Two lamps look backward from the rear wall of an underwater crawler, and each needs a holder. Origin on the wall's outer face, level with the lamp's fixing hole and in line with that face of its lug which looks away from the crawler's middle; y toward the middle, x back from the wall.

- Wall: two M6 threads at y = 20 and 40.
- Lamp: 1.0 kg, with a lug 14 mm thick and an M8 thread across it at x = 127. The driver's crew tilts the lamp about this screw.
- Room: the lamp's round housing has its axis 52 mm above the screw. Its radius is 38 mm there, and 41 mm at x = 138.
- Sideways knocks of 50 N at the lamp's front rim, at x = 170.
- The same part should fit right and left.
- Under water. 120 a year.

One bend joins the wall to the lug, so the bracket is a laser-cut strip of 5 mm S355, folded once to a right angle and painted black. It is symmetrical about its long axis, and turned over it fits the other side.

The foot lies on the wall with two 6.6 mm holes. The nearer one keeps almost 9 mm from the start of the bend, so bending doesn't pull it oval. The arm runs back along the lug's outer face to a single 9 mm hole, and the lamp tilts about that screw.

At the root the strip is 40 mm wide, and a 50 N knock at the lamp's rim bends it with 50 × 170 / 167 = 51 MPa. Toward the tip it narrows to about 22 mm. At full width its upper edge would run into the lamp's housing beside the screw.

CAD program (OpenSCAD, mm):

```openscad
// Lamp bracket. Here z runs back from the wall and x away from the crawler's middle; x = 0 on the arm's outer face, 5 mm outside the brief's origin.

$fn = 96;
eps = 0.01;

SHEET = 5;
CLEAR_6 = 6.6;
CLEAR_8 = 9;
REAR_X = -70;
LAMP = [-162, 165, 443];
LAMP_LUG = [35, 52];
LUG_T = 14;
LAMP_SCREW_YS = [132, 152];

ANGLE_R = 8;
LAMP_ARM_Y = LAMP[1] + LUG_T / 2 + SHEET;

function k_factor(t, radius) = radius <= t ? 0.38 : radius <= 3 * t ? 0.43 : 0.5;
function allowance(angle, t, radius) = PI * abs(angle) / 180 * (radius + k_factor(t, radius) * t);
function setback(angle, t, radius) = (radius + t) * tan(abs(angle) / 2);
function up_the_leg(height) = allowance(90, SHEET, ANGLE_R) - 2 * setback(90, SHEET, ANGLE_R) + height;

half_width = 20;
foot_end = LAMP_SCREW_YS[0] - LAMP_ARM_Y - 10;
foot_r = 4;

lug = REAR_X - LAMP[0] + LAMP_LUG[0];   // height of the lamp's pivot
top = lug + 11;
top_half_width = 11;
top_r = 9;
taper_z = 25 - up_the_leg(0);           // the taper begins 25 along the flat blank
taper = atan((half_width - top_half_width) / (top - taper_z));

// The space inside the angle, inset from its outer faces; over is the overshoot at the open ends.
module inside_angle(inset, over) {
    bend = ANGLE_R + SHEET;
    hull() {
        translate([-bend, bend]) circle(bend - inset);
        polygon([
            [foot_end - over, inset],
            [-inset, top + over],
            [foot_end - over, top + over]
        ]);
    }
}

module angle_section() {
    difference() {
        inside_angle(0, 1);
        inside_angle(SHEET, 2);
    }
}

// Seen along z
module foot_outline() {
    hull() {
        for (side = [-1, 1])
            translate([foot_end + foot_r, side * (half_width - foot_r)]) circle(foot_r);
        translate([-SHEET, -half_width]) square([SHEET + 1, 2 * half_width]);
    }
}

// Seen along x
module leg_outline() {
    hull() {
        translate([-half_width, -1]) square([2 * half_width, taper_z + 1]);
        for (side = [-1, 1])
            translate([side * (top_half_width + top_r * tan(taper) - top_r / cos(taper)), top - top_r])
                circle(top_r);
    }
}

module lamp_bracket() {
    difference() {
        intersection() {
            rotate([90, 0, 0])
                linear_extrude(2 * half_width + 2, center = true) angle_section();
            translate([0, 0, -1])
                linear_extrude(top + 2) foot_outline();
            translate([foot_end - 1, 0, 0]) rotate([90, 0, 90])
                linear_extrude(-foot_end + 2) leg_outline();
        }
        for (y = LAMP_SCREW_YS)
            translate([y - LAMP_ARM_Y, 0, -eps])
                cylinder(d = CLEAR_6, h = SHEET + 2 * eps);
        translate([-SHEET - eps, 0, lug]) rotate([0, 90, 0])
            cylinder(d = CLEAR_8, h = SHEET + 2 * eps);
    }
}

lamp_bracket();
```
